36 a year, for guiding a paper label web 24 mm wide.

The roller runs on a fixed steel pin of 12 mm diameter. Measured from the face that the pin is screwed into: a felt washer 1 mm thick lies on that face, the pin's head (18 mm across) begins at 90.2 mm, and the middle of the web must run at 51 mm. Some of these pins stand upright and others lie level, so gravity can't be relied on to keep the web in place, and the web has no other edge guide nearby.

The web moves at up to 0.3 m/s in short starts and stops, pulls with up to 25 N, and wraps the roller by as much as 107°. Paper dust is normal. Nobody will oil it.

Dry running and frequent starts call for a light roller that is its own bearing, so I turn it from acetal rod with a 12.1 mm bore. The web loads it with 2 × 25 × sin 53.5° = 40 N. Spread over 12 × 89 mm, that's 0.04 MPa, at a sliding speed of 0.18 m/s on the pin: an easy duty for dry acetal.

It's 89 mm long, which leaves 0.2 mm of end play between washer and head.

The web runs in a groove 25 mm wide, 0.5 mm wider than the web on each side, centred 50 mm from the roller's lower end and so 51 mm from the mounting face. The groove is 20 mm across in a 24 mm body, and its flanks slope over 5 mm, so a wandering edge is led back instead of folding. About 4 mm of wall remains under it. The ends are chamfered.

The part in FreeCAD (millimetres):

```python
"""Idler roller. z = 0 is its lower end, which rests on the felt washer, 1 mm from the face that the pin is screwed into."""

import FreeCAD as App
import Part
from FreeCAD import Vector

REEL_Z = 686
BED_Z = 650
IDLER_D = 24
ROLLER_H = 89
PIN_D = 12
WEB_W = 24
WEB_Z = REEL_Z + 15
GROOVE_D = 20

low, high = [WEB_Z - BED_Z - 1 + side * (WEB_W + 1) / 2 for side in (-1, 1)]
bore_r = (PIN_D + 0.1) / 2
idler_r = IDLER_D / 2
groove = [(idler_r, low - 5), (GROOVE_D / 2, low), (GROOVE_D / 2, high), (idler_r, high + 5)]  # it guides the web's edges

# half section of corners (radius, z), with chamfers of 0.5 at the bore and 1 at the rim
section = [
    (bore_r, 0.5),
    (bore_r + 0.5, 0),
    (idler_r - 1, 0),
    (idler_r, 1),
    *groove,
    (idler_r, ROLLER_H - 1),
    (idler_r - 1, ROLLER_H),
    (bore_r + 0.5, ROLLER_H),
    (bore_r, ROLLER_H - 0.5),
]
points = [Vector(r, 0, z) for r, z in section]
profile = Part.Face(Part.makePolygon(points + points[:1]))

result = profile.revolve(Vector(0, 0, 0), Vector(0, 0, 1), 360)
Part.show(result)
```
